- Carries the charging port at the tail of a mobile robot.
- Datum: floor plate's top, under the front face of the port's back wall; x astern, y sideways, z up, in mm.
- Port: a plastic funnel with a 3 mm back wall and two 5.5 mm holes at y ±34, z 117.
- Through that wall two power studs come forward at y ±15, z 117, with nuts 10 across flats and cable lugs, and a smaller pilot stud at y 0, z 103. They are live at up to 57 V and must stay well clear of metal.
- Floor plate: M5 threads at x 17, y ±32.
- The battery stands 24 ahead of the wall.
- The robot backs into its dock at 0.08 m/s; the knock is about 0.5 J.
- Quantity: 2,000 a year.

The port needs a stiff upright that leaves its middle free for live studs. A bent angle of 5 mm S235, 90 wide, does this, with its upper end cut out as a fork.

The opening is 52 wide and starts 28 mm below the power studs. That leaves about 5 mm from their nuts to the prongs and 14 from the pilot stud's centre to the edge below it. The prongs are 19 wide, with a tapped M5 hole in each, so the port is screwed on from outside.

The foot points astern, under the port, since only 24 mm is free toward the battery. The leg takes 5 of that.

If the bracket alone absorbed the docking knock, it would see about 700 N at the port. At the bend that is 700 × 107 / (90 × 5² / 6) = 200 MPa, below the yield of 235. The foot and the plastic funnel give as well, which lowers it.

CAD program (CadQuery, mm):

```python
"""Port bracket. A fork, which stands well clear of the contacts and their lugs.

The origin is the robot's own, on the ground; the brief's datum lies at x 478, y 0, z 29."""

import cadquery as cq

SIDES = (-1, 1)  # left and right, or front and rear
CLEAR = {3: 3.4, 4: 4.5, 5: 5.5, 6: 6.6, 8: 9, 10: 11}
PORT_Z = 146
CLEARANCE, FLOOR_T = 24, 5
FLOOR = CLEARANCE + FLOOR_T
PORT_X = (478, 519)
PORT_SCREW_Y = 34
PORT_T = 5
PORT_FEET = [(495, s * 32) for s in SIDES]


x = PORT_X[0]
top, toe = PORT_Z + 9, PORT_FEET[0][0] + 10

bracket = (
    cq.Workplane("XZ")
    .polyline([
        (x - PORT_T, top),
        (x - PORT_T, FLOOR),
        (toe, FLOOR),
        (toe, FLOOR + PORT_T),
        (x, FLOOR + PORT_T),
        (x, top),
    ])
    .close()
    .extrude(45, both=True)
)
# the bend, inside and outside
bracket = bracket.edges(cq.selectors.NearestToPointSelector((x, 0, FLOOR + PORT_T))).fillet(PORT_T)
bracket = bracket.edges(cq.selectors.NearestToPointSelector((x - PORT_T, 0, FLOOR))).fillet(2 * PORT_T)

port = cq.Workplane("YZ", origin=(x - PORT_T, 0, PORT_Z))
notch = port.rect(52, 56).extrude(PORT_T).edges("|X").fillet(8)
screws = (
    cq.Workplane("YZ", origin=(x - PORT_T, 0, PORT_Z))
    .pushPoints([(s * PORT_SCREW_Y, 0) for s in SIDES])
    .circle(5 / 2)
    .extrude(PORT_T)
)
feet = (
    cq.Workplane("XY", origin=(0, 0, FLOOR))
    .pushPoints(PORT_FEET)
    .circle(CLEAR[5] / 2)
    .extrude(PORT_T)
)

result = bracket.cut(notch).cut(screws).cut(feet)
```
